Design the shelf that carries the electronics in a drone's nose. All positions are from the forward of two cross beams, along the centre line.

- The beams are 62 mm apart, the second one aft. Each takes M4 screws 30 mm either side of centre.
- Engine controller, 160 g: 58 mm ahead, 66 × 50 mm, M3 feet 30 mm either side.
- Generator controller, 170 g: 32 mm aft, 50 × 56 mm, M3 feet 33 mm either side.
- Air-data sensor, 20 × 26 mm, taped down 111 mm ahead.
- Nose fitting with its probe, 160 g, centre of mass 200 mm ahead. It hangs underneath on two M3 screws 130 mm ahead, 12 mm either side.

The units' feet are 2 mm thick and their screws 5 mm long. Stay within 70 mm of the centre line. Flight loads reach 2.5 g, and the two-bladed rotor turns at 1,250 rpm. 40 a year.

The shelf is a cantilever ahead of the forward beam. At 2.5 g the nose fitting and engine controller bend it with (0.16 × 0.200 + 0.16 × 0.058) × 24.5 = 1.0 N m. Beside the front window about 50 mm of 4 mm sheet remains, with a modulus of 133 mm³, so the stress is only 8 MPa.

The screws set the least thickness: a 5 mm screw through a 2 mm foot leaves 3 mm, and 3 mm of 7075 gives six turns of M3 without loose nuts.

But 3 mm would be too limber. Over the 130 mm to its screws the nose fitting would bend such a shelf by (200³ − 70³) / (3 × 71,000 × 113) = 0.32 mm per newton, so its 160 g would swing at about 22 Hz, almost on the rotor's 21 Hz, and the probe would shake. The sheet is therefore 4 mm thick: that gives 22 × (4 / 3)^1.5 = about 34 Hz, somewhat less with the give of the beams, between once and twice the rotor's speed (21 and 42 Hz). The unit screws still get their six turns. A tap test on the first loaded shelf should confirm the frequency.

A flat blank is enough, so it is cut by laser and only the unit threads are drilled and tapped in a jig. The outline narrows from 84 mm at the back to 44 mm at the nose, following the load. Two windows under the controllers take out about 40 g. Beam and nose screws pass through clearance holes. It is anodised.

CAD program (build123d, mm):

```python
"""Nose tray. The forward beam, from which the brief measures, lies at x = -472; ahead is toward -x, y = 0 is the centre line and z = 0 the underside."""

from build123d import *

BEAM_HOLES = (30, 80)
NOSE_BEAMS = (-410, -472)
TRAY_T = 4  # at 3 the nose fitting would swing at the rotor's speed
CLEAR = {3: 3.4, 4: 4.5, 5: 5.5, 6: 6.6}


def outline(corners, radius=0, plane=Plane.XY):
    """A flat figure with rounded corners."""
    turn = sum(a[0] * b[1] - a[1] * b[0] for a, b in zip(corners, [*corners[1:], corners[0]]))
    face = Face(Wire.make_polygon([(u, v, 0) for u, v in corners[::1 if turn > 0 else -1]]))
    return plane * (face.fillet_2d(radius, face.vertices()) if radius else face)


def rectangle(xs, half):
    return [(xs[0], -half), (xs[1], -half), (xs[1], half), (xs[0], half)]


NOSE_UNITS = [(-440, (50, 56, 26)), (-530, (66, 50, 22))]  # generator controller, engine controller
NOSE_SCREWS = [(-602, -12), (-602, 12)]


def beam_holes(xs, y):
    return [(x, s * y) for x in xs for s in (1, -1)]


def unit_holes():
    return [(x, s * (size[1] / 2 + 5)) for x, size in NOSE_UNITS for s in (1, -1)]


corners = [(-610, -22), (-550, -40), (-400, -42), (-400, 42), (-550, 40), (-610, 22)]
holes = [*((p, CLEAR[4]) for p in beam_holes(NOSE_BEAMS, BEAM_HOLES[0])), *((p, 3) for p in unit_holes()), *((p, CLEAR[3]) for p in NOSE_SCREWS)]
windows = [rectangle((-553, -485), 16), rectangle((-460, -420), 18)]

with BuildPart() as plate:
    with BuildSketch():
        add(outline(corners, 6))
        for window in windows:
            add(outline(window, 6), mode=Mode.SUBTRACT)
        for centre, d in holes:
            with Locations(centre):
                Circle(d / 2, mode=Mode.SUBTRACT)
    extrude(amount=TRAY_T)

result = plate.part
```
